Please design the lower of two flat plates that form the hub of a six-rotor survey drone. We need 12 a year.

Datum: the hub axis, with x along an arm. This pattern repeats every 60°:
- On top lies an arm root 32 mm wide, from 62 to 97 mm out. Its two 4 mm pegs, at x = 94, y = ±11, reach 1.8 mm down and must slide in from outside. Its M3 threads are at x = 85, y = ±13.5.
- Below is a leg, with M3 screws at x = 70 and 90 that pass up into the arm, and a 4 mm peg at x = 80.

Once only: a power board on top with M3 screws on a 30.5 mm square, and a battery cradle below with M3 threads at (±12.5, ±44).

A landing puts 113 N upward on one foot, 220 mm out. The other plate shares the bending, 17 mm away between middles. Bare battery terminals are close by.

The plate has to carry a leg's bending inward, place six arms and stay harmless beside live terminals. Glass-epoxy sheet does not conduct and costs less than carbon laminate. At 2 mm it takes the 1.8 mm pegs without letting them through.

Where the strip between two windows is narrowest, 44 mm out, the moment is 113 N x 176 mm = 20 N m. Shared over 17 mm it becomes 1.2 kN in the plate, about 17 MPa in a 37 mm strip, less a cradle screw's hole. Nothing ties the two plates together inside the arm roots, so the 113 N also bends each of them across its thickness. Half of it, on a lever of up to 44 mm to the hub axis, is 2.5 N m, or about 110 MPa in the same strip. Together that is under 130 MPa, and such sheet breaks in bending at about 340 MPa.

The outline has six lobes that reach 98.5 mm, with waists at about 81 mm between them. Drilling and routing make all of it from one side. The arm pegs get 4.5 mm notches, open at the rim and rounded at the mouth, so an arm slides in and out. The screw holes for arms, legs and cradle are 3.6 mm, which forgives small errors in those pieces. Six windows save about 9 g. There is also a 24 mm hole in the centre.

CAD program (CadQuery, mm):

```python
"""Lower plate."""

from math import cos, radians, sin
import cadquery as cq

ARMS = 6
STEP = 360 / ARMS
PLATE_T = 2
M3_LOOSE = 3.6
M3_CLEAR = 3.4
HUB_R, LOBE_HALF, LOBE_ROUND, WAIST_R, WAIST_ROUND = 97, 20, 6, 78, 25
WINDOW = [(46, -6, 4), (70, -11, 4), (70, 11, 4), (46, 6, 4)]  # between each two arms
CENTRE_HOLE = 24
ROOT_SCREWS = (70, 90)
PEG_R = 80
PEG_D = 4
PEG_PLAY = 0.5
KEY_AT, KEY_ROUND, KEY_LEAD = (94, 11), 2, 1  # an arm's pegs slide into notches in the plates' rims
ARM_SCREW = (85, 13.5)
BOARD_PITCH = 30.5
POST_AT = (12.5, 44)


def polar(r, angle):
    return r * cos(radians(angle)), r * sin(radians(angle))


def turned(corners, angle):
    c, s = polar(1, angle)
    return [(x * c - y * s, x * s + y * c, *rest) for x, y, *rest in corners]


def four(x, y):
    return [(-x, -y), (x, -y), (x, y), (-x, y)]


def rounded(corners):
    """A plate from (x, y, radius of that corner)."""
    body = cq.Workplane("XY").polyline([c[:2] for c in corners]).close().extrude(PLATE_T)
    for x, y, radius in corners:
        corner = cq.selectors.NearestToPointSelector((x, y, PLATE_T / 2))
        body = body.edges(corner).fillet(radius)
    return body


def notch(y):
    half = (PEG_D + PEG_PLAY) / 2
    return [(HUB_R, y - half, KEY_LEAD), (KEY_AT[0] - half, y - half, KEY_ROUND), (KEY_AT[0] - half, y + half, KEY_ROUND), (HUB_R, y + half, KEY_LEAD)]


LOBE = [(HUB_R, -LOBE_HALF, LOBE_ROUND), *notch(-KEY_AT[1]), *notch(KEY_AT[1]), (HUB_R, LOBE_HALF, LOBE_ROUND), (*polar(WAIST_R, STEP / 2), WAIST_ROUND)]
HUB_OUTLINE = [c for k in range(ARMS) for c in turned(LOBE, k * STEP)]
BOARD_HOLES = four(BOARD_PITCH / 2, BOARD_PITCH / 2)
ROOT_HOLES = [p for k in range(ARMS) for p in turned([(r, 0) for r in ROOT_SCREWS], k * STEP)]
ARM_SCREWS = [(ARM_SCREW[0], -ARM_SCREW[1]), ARM_SCREW]
ARM_HOLES = [p for k in range(ARMS) for p in turned(ARM_SCREWS, k * STEP)]
LEG_PEGS = [polar(PEG_R, k * STEP) for k in range(ARMS)]
LOWER_HOLES = {M3_CLEAR: BOARD_HOLES, M3_LOOSE: ROOT_HOLES + ARM_HOLES + four(*POST_AT), PEG_D + PEG_PLAY: LEG_PEGS}

plate = rounded(HUB_OUTLINE)
window = rounded(WINDOW)
for k in range(ARMS):
    plate = plate.cut(window.rotate((0, 0, 0), (0, 0, 1), (k + 0.5) * STEP))
plate = plate.cut(cq.Workplane("XY").circle(CENTRE_HOLE / 2).extrude(PLATE_T))
for d, places in LOWER_HOLES.items():
    plate = plate.cut(cq.Workplane("XY").pushPoints(places).circle(d / 2).extrude(PLATE_T))

result = plate
```
